Cover the steel core of a DN100 butterfly disc so that acid, caustic and chlorine at up to 150 °C never reach it. Wetted areas need at least 2.5 mm. Quantity: 2,000 a year.

The core, measured from its centre: a plate 14 mm thick out to radius 34, tapering to 1.6 mm at radius 47; 26 mm hubs, ball-ended about points 43.5 mm out along the stem, with shoulders at 46.4; 17.97 mm journals beyond. Seven 4 mm holes go through the plate, one central and six on radius 29.

The disc turns in a soft spherical seat of radius 51, which should be pushed out by 0.3 mm all round, hubs included. On each stem, a collar with a 20.7 mm bore ends at 57 and should be stretched by 0.3 mm. Behind it seals an O-ring of 21 mm bore; the bearing starts at 61.2. Seat friction: up to 47 N m.

PFA has the chemical resistance of PTFE but melts, so it can be moulded round the core in one skin without joints. It fills the seven holes and ties both faces together through the plate.

The wall is an even 3 mm over faces and hubs, which makes the disc 20 mm thick. Towards the rim the faces taper with the core.

One sphere of radius 51.3 forms both rim and hub ends, so the hubs keep their 0.3 mm overlap while the disc turns, and the rim gains it as the disc shuts. The rim is moulded proud, with a 3.6 mm round reaching radius 51.8. Turning the sphere then cuts away the parting line and leaves a sealing band 3.8 mm wide.

The sleeves are 21 mm outside, for the collar's grip and the O-ring, and 1.5 mm thick. That is less than the wetted minimum, but they lie behind the hub's seal. They end at 60, clear of the bearing, with 0.5 mm lead-ins. A pad 20 mm across and 0.4 high on one face is where the sprue is faced off.

The model, in FreeCAD:

```python
"""Disc skin."""

import math
import FreeCAD as App
import Part
from FreeCAD import Vector

LINING = 3
SEAT_R = 51  # the spherical seat
SEAT_GRIP = 0.6
DISC_R = SEAT_R + SEAT_GRIP / 2  # one sphere for rim and hubs
DISC_T, DISC_FLAT_R = 20, 35
RIM_ROUND, RIM_TIP_R = 3.6, DISC_R + 0.5  # the rim as moulded, before the sphere is turned on it
HUB_R, HUB_Z, HUB_BLEND = 16, 43.5, 2
GATE_D, GATE_H = 20, 0.4  # the pad on which the sprue is faced off
SLEEVE_D, SLEEVE_Z = 21, 60
CORE_R, CORE_EDGE, SHOULDER_Z, SHOULDER_ROUND = 47, 1.6, 46.4, 2
KEY_D, KEY_R, KEYS = 4, 29, 6  # holes that key the skin to the core
JOURNAL_D, JOURNAL_Z = 18, 71.5  # nominal diameter, and how far from the centre the journals end
JOURNAL_R = (JOURNAL_D - 0.03) / 2  # ground to f7
BREAK = 0.5
ORIGIN, X, Y, Z = Vector(0, 0, 0), Vector(1, 0, 0), Vector(0, 1, 0), Vector(0, 0, 1)


def turn(edges, axis):
    """Solid of revolution from the edges of a closed profile."""
    return Part.Face(Part.Wire(edges)).revolve(ORIGIN, axis, 360)


def core_casting():
    """Plate, hubs and journals in one."""
    hub_r = HUB_R - LINING
    h = hub_r * math.sqrt(0.5)
    hub_end = Part.Arc(Vector(0, 0, HUB_Z - hub_r), Vector(h, 0, HUB_Z - h), Vector(hub_r, 0, HUB_Z)).toShape()
    round_x, round_z = JOURNAL_R + SHOULDER_ROUND, SHOULDER_Z + SHOULDER_ROUND
    s = SHOULDER_ROUND * math.sqrt(0.5)
    shoulder = Part.makePolygon([Vector(hub_r, 0, HUB_Z), Vector(hub_r, 0, SHOULDER_Z), Vector(round_x, 0, SHOULDER_Z)])
    fillet = Part.Arc(Vector(round_x, 0, SHOULDER_Z), Vector(round_x - s, 0, round_z - s),
                      Vector(JOURNAL_R, 0, round_z)).toShape()
    journal = Part.makePolygon([Vector(JOURNAL_R, 0, round_z), Vector(JOURNAL_R, 0, JOURNAL_Z),
                                Vector(0, 0, JOURNAL_Z), Vector(0, 0, HUB_Z - hub_r)])
    hub = turn([hub_end] + shoulder.Edges + [fillet] + journal.Edges, Z)

    flat = DISC_T / 2 - LINING
    plate = turn(Part.makePolygon([
        Vector(0, -flat, 0), Vector(0, -flat, DISC_FLAT_R - 1), Vector(0, -CORE_EDGE / 2, CORE_R),
        Vector(0, CORE_EDGE / 2, CORE_R), Vector(0, flat, DISC_FLAT_R - 1), Vector(0, flat, 0),
        Vector(0, -flat, 0)]).Edges, Y)
    casting = plate.multiFuse([hub, hub.rotated(ORIGIN, X, 180)])

    centres = [(0, 0)]
    for i in range(KEYS):
        angle = 2 * math.pi * i / KEYS
        centres.append((KEY_R * math.cos(angle), KEY_R * math.sin(angle)))
    holes = [Part.makeCylinder(KEY_D / 2, DISC_T, Vector(x, -DISC_T / 2, z), Y) for x, z in centres]
    return casting.cut(holes)


def disc_outside():
    """The covered disc as a solid."""
    angle = math.radians(65)
    edge_y = RIM_ROUND * math.sin(angle)
    edge_r = RIM_TIP_R - RIM_ROUND + RIM_ROUND * math.cos(angle)
    face = Part.makePolygon([
        Vector(0, -edge_y, edge_r), Vector(0, -DISC_T / 2, DISC_FLAT_R), Vector(0, -DISC_T / 2, 0),
        Vector(0, DISC_T / 2, 0), Vector(0, DISC_T / 2, DISC_FLAT_R), Vector(0, edge_y, edge_r)])
    edge = Part.Arc(Vector(0, edge_y, edge_r), Vector(0, 0, RIM_TIP_R), Vector(0, -edge_y, edge_r)).toShape()
    plate = turn(face.Edges + [edge], Y)

    # the cylinder's seam lies at +y, clear of the blend; the dome's lies inside the plate
    dome = Part.makeSphere(HUB_R, Vector(0, 0, HUB_Z), Z, -90, 0, 360)
    barrel = Part.makeCylinder(HUB_R, SLEEVE_Z + HUB_R - HUB_Z, Vector(0, 0, HUB_Z), Z).rotated(ORIGIN, Z, 90)
    hub = dome.fuse(barrel).Solids[0]
    hubs = [hub, hub.rotated(ORIGIN, Y, 180)]
    disc = plate.multiFuse(hubs)

    # the edges where the hubs meet the plate, except those on its flat at +y, which stay sharp
    blend = []
    for e in disc.Edges:
        middle = e.valueAt((e.FirstParameter + e.LastParameter) / 2)
        if (middle.y < DISC_T / 2 - 0.01 and plate.isInside(middle, 0.01, True)
                and any(h.isInside(middle, 0.01, True) for h in hubs)):
            blend.append(e)
    disc = disc.makeFillet(HUB_BLEND, blend)

    r = SLEEVE_D / 2
    sphere_z = math.sqrt(DISC_R ** 2 - r ** 2)
    sleeves = Part.makePolygon([
        Vector(0, r, -sphere_z), Vector(0, r, BREAK - SLEEVE_Z),
        Vector(0, r - BREAK, -SLEEVE_Z),  # lead-ins for collars and O-rings
        Vector(0, 0, -SLEEVE_Z), Vector(0, 0, SLEEVE_Z),
        Vector(0, r - BREAK, SLEEVE_Z), Vector(0, r, SLEEVE_Z - BREAK), Vector(0, r, sphere_z)])
    sphere = Part.Arc(Vector(0, r, sphere_z), Vector(0, DISC_R, 0), Vector(0, r, -sphere_z)).toShape()
    disc = disc.common(turn(sleeves.Edges + [sphere], Z)).removeSplitter()

    gate = Part.makeCylinder(GATE_D / 2, DISC_T / 2 + GATE_H, ORIGIN, Vector(0, -1, 0))
    return disc.fuse(gate)


result = disc_outside().cut(core_casting())
Part.show(result)
```
